A robot's drive wheel moves up and down on two upright rods, each inside a coil spring. This part holds the spring's upper end and stops the wheel's rise.
- Rod: 10 mm, ground, running through the part.
- Above: the flat underside of a steel deck.
- Spring: 19 mm outside, 14.6 mm inside; 59 mm long at rest with 48 N, 88 N at full rise.
- The spring's lower end stands on a flat bronze flange, 22 mm across, that rises with the wheel.
- The rise must end after 8 mm.
- At the stop, allow 150 N per rod, with knocks above that.
- No lubrication, no rattle.
- 600 a year.

One turned piece can do both jobs: a flange for the spring and a long nose inside it as the stop. Acetal runs dry against spring and rod and takes knocks more quietly than steel.

The flange is 22 mm across and 3 mm thick, so the 19 mm spring sits fully on it. The nose reaches 51 mm below it. With the spring at 59 mm, that leaves exactly the 8 mm of rise before the nose meets the bronze flange.

At 13.6 mm the nose has 0.5 mm a side inside the spring and keeps it from bowing. The bore is 10.2 mm, an easy fit on the rod. Behind its 0.5 mm chamfer the tip still has 43 mm² of face, so 150 N presses with 3.5 MPa, which leaves ample room for knocks.

CAD program (CadQuery, mm):

```python
"""Spring seat. Its nose guides the spring and ends the wheel's rise.
Drawn upside down: z = 0 is the flange's face against the deck, and the nose points up."""

import cadquery as cq

PLATE = 3.42
DECK_Z = 70
PILLAR_L = 120
DECK_TOP = DECK_Z + PLATE
MIDDLE_Z = DECK_TOP + PILLAR_L
YOKE_H = 40
LEAD_IN = 0.5
TRAVEL = 8
BUSH_FLANGE = (22, 3)
BUFFER_T = 4
YOKE_Z = DECK_TOP + BUFFER_T + TRAVEL + BUSH_FLANGE[1]
SPRING_Z = YOKE_Z + YOKE_H + BUSH_FLANGE[1]
SEAT_FLANGE, SEAT_NOSE, SEAT_BORE = (22, 3), 13.6, 10.2
SPRING_L = MIDDLE_Z - SEAT_FLANGE[1] - SPRING_Z

result = (
    cq.Workplane("XY")
    .circle(SEAT_FLANGE[0] / 2)
    .extrude(SEAT_FLANGE[1])
    .faces(">Z")
    .workplane()
    .circle(SEAT_NOSE / 2)
    .extrude(SPRING_L - TRAVEL)
    .faces(">Z")
    .edges()
    .chamfer(LEAD_IN)
    .faces(">Z")
    .workplane()
    .hole(SEAT_BORE)
)
```
